An acoustic wind sensor has to stand beside a rover's mast, far enough out that the mast's wake disturbs it little.

- Mast: aluminium tube, 30 mm in diameter. It must not be drilled for this part, and the arm's height and direction are set at fitting.
- Antenna: 30 mm in diameter, upright beside the mast at the arm's height, 38 mm from axis to axis. The arm has to point clear of it.
- Sensor: 56 mm in diameter, 71 mm high, 250 g. It stands upright on three M4 threads, 10 mm deep, on a 40 mm circle. A cable outlet, 15 mm in diameter and 12 mm long, points down from its centre.
- Keep at least 120 mm clear between sensor and mast.
- Bumps of 5 g; wind force on the sensor of about 4 N.
- Two a year, at -25 °C and in rime.

With a 170 mm reach, 127 mm stays clear between mast and sensor. One flat piece can be collar, arm and seat, so I laser-cut it from 12 mm 6061-T6 plate. In plate this thick the laser is too coarse for the mast's bore and the 4.5 mm holes, so the bore is cut small and machined to size, and all screw holes are drilled.

The collar has a 30.1 mm bore and a 7 mm wall, which leaves 1 mm to the antenna. Its slit doesn't open to the outside but runs along the arm, to about 90 mm from the mast's axis. That leaves two legs, 8.5 mm wide, which an M5 screw 26 mm from the mast's axis pulls together. Over such a length they bend easily, so most of the screw's force goes into the grip.

The end is a disc of the sensor's own 56 mm, with an 18 mm hole for the cable outlet and three 4.5 mm holes for screws from below. Radii of 10 mm blend it into the 20 mm wide arm.

At 5 g the sensor weighs 12 N, which causes only about 5 MPa beside the collar.

CAD program (FreeCAD, mm):

```python
"""Wind arm."""

import math

import FreeCAD as App
import Part
from FreeCAD import Vector

CLEAR = {3: 3.4, 4: 4.5, 5: 5.5, 6: 6.6, 8: 9, 10: 11, 12: 13.5, 16: 16.5}
OUTLET_D = 15


def polar(radius, angle):
    return (radius * math.cos(math.radians(angle)), radius * math.sin(math.radians(angle)))


def circle_of(diameter, count, start=0):
    return [polar(diameter / 2, start + 360 * k / count) for k in range(count)]


MAST_D = 30
CLAMP_SLIT = 3
WIND_ARM = (170, 20, 12)
WIND_SENSOR = (56, 71)
WIND_COLLAR = 44
WIND_PINCH = 26
WIND_SLIT = 90
WIND_SCREWS = circle_of(40, 3)


def make_wind_arm():
    """About the mast. A screw across its slit pinches the collar."""
    reach, width, thickness = WIND_ARM
    half = width / 2
    collar = WIND_COLLAR / 2
    sensor = WIND_SENSOR[0] / 2
    fillet = 10

    # Where the straight sides leave the collar
    collar_x = math.sqrt(collar**2 - half**2)

    # Fillet centre, and its tangent point and midpoint towards the sensor plate
    fy = half + fillet
    fx = reach - math.sqrt((sensor + fillet) ** 2 - fy**2)
    ux, uy = (reach - fx) / (sensor + fillet), -fy / (sensor + fillet)
    tx, ty = fx + fillet * ux, fy + fillet * uy
    middle = (math.atan2(uy, ux) - math.pi / 2) / 2
    mx, my = fx + fillet * math.cos(middle), fy + fillet * math.sin(middle)

    outline = Part.Wire([
        Part.Arc(Vector(collar_x, half, 0), Vector(-collar, 0, 0), Vector(collar_x, -half, 0)).toShape(),
        Part.LineSegment(Vector(collar_x, -half, 0), Vector(fx, -half, 0)).toShape(),
        Part.Arc(Vector(fx, -half, 0), Vector(mx, -my, 0), Vector(tx, -ty, 0)).toShape(),
        Part.Arc(Vector(tx, -ty, 0), Vector(reach + sensor, 0, 0), Vector(tx, ty, 0)).toShape(),
        Part.Arc(Vector(tx, ty, 0), Vector(mx, my, 0), Vector(fx, half, 0)).toShape(),
        Part.LineSegment(Vector(fx, half, 0), Vector(collar_x, half, 0)).toShape(),
    ])
    arm = Part.Face(outline).extrude(Vector(0, 0, thickness))

    # The slit runs from the mast hole to a round end
    r = CLAMP_SLIT / 2
    slit = Part.Wire([
        Part.LineSegment(Vector(0, -r, 0), Vector(WIND_SLIT, -r, 0)).toShape(),
        Part.Arc(Vector(WIND_SLIT, -r, 0), Vector(WIND_SLIT + r, 0, 0), Vector(WIND_SLIT, r, 0)).toShape(),
        Part.LineSegment(Vector(WIND_SLIT, r, 0), Vector(0, r, 0)).toShape(),
        Part.LineSegment(Vector(0, r, 0), Vector(0, -r, 0)).toShape(),
    ])
    arm = arm.cut(Part.Face(slit).extrude(Vector(0, 0, thickness)))

    holes = [(0, 0, MAST_D + 0.1), (reach, 0, OUTLET_D + 3)]
    holes += [(reach + x, y, CLEAR[4]) for x, y in WIND_SCREWS]
    for x, y, diameter in holes:
        arm = arm.cut(Part.makeCylinder(diameter / 2, thickness, Vector(x, y, 0)))

    pinch = Part.makeCylinder(CLEAR[5] / 2, width, Vector(WIND_PINCH, half, thickness / 2), Vector(0, -1, 0))
    return arm.cut(pinch).removeSplitter()


result = make_wind_arm()
Part.show(result)
```
